The links of a walking robot rock on plain metal rods. This part is the bearing between one link end and its rod, and also keeps the link away from the plate beside it.

Measured outward along the rod from the link's inner face:
- Link: acetal, 4.76 mm thick, 12 mm wide, 8.00 mm reamed bore, 0.3 mm chamfer on the inner face.
- Rod: 3.175 mm brass, ending at 16 mm.
- Plate: its face lies at −2 mm and moves against the link.
- A shaft collar, 7 mm across and 4 mm long, must fit on the rod outside the bearing.
- Motion ±20°, about one cycle a second, without lubrication.
- Radial load 10 N in walking, and up to 44 N if the drive stalls.
- Eight a year.

Dry rocking on brass suits acetal, and eight pieces a year suit a lathe. Seat, flange and bore are cut in one chucking, so the rod runs true to the link.

The seat is 8.08 mm, a 0.08 mm press in the link. The 3.25 mm bore gives 0.075 mm over the rod before pressing, which closes it a little.

A 1.8 mm flange, 10.5 mm across, fills the 2 mm gap to the plate and leaves 0.2 mm of end play. It also stops the bush from being pressed too far. The body is 7.7 mm long and so stands 2.9 mm out of the link. That lengthens the bearing to 9.5 mm with the flange and gives the collar something to run against. The pressure is only about 0.3 MPa at 10 N, and 1.5 MPa at 44 N. The collar still fits: 7.7 + 0.2 + 4 = 11.9 mm of the 16 mm available.

The part in FreeCAD (millimetres):

```python
"""Rod bush."""

import FreeCAD as App
import Part
from FreeCAD import Vector

ROD_BUSH_D, ROD_BUSH_L, ROD_BUSH_BORE = 8.08, 7.7, 3.25
FLANGE_D, FLANGE_T = 10.5, 1.8
EDGE_BREAK = 0.3


def turned(profile):
    points = [Vector(x, 0, z) for x, z in profile]
    face = Part.Face(Part.makePolygon(points + points[:1]))
    return face.revolve(Vector(0, 0, 0), Vector(0, 0, 1), 360)


bore, r, e = ROD_BUSH_BORE / 2, ROD_BUSH_D / 2, EDGE_BREAK

result = turned([(bore, -FLANGE_T), (FLANGE_D / 2, -FLANGE_T), (FLANGE_D / 2, 0), (r, 0), (r, ROD_BUSH_L - e), (r - e, ROD_BUSH_L),
               (bore + e, ROD_BUSH_L), (bore, ROD_BUSH_L - e)])
Part.show(result)
```
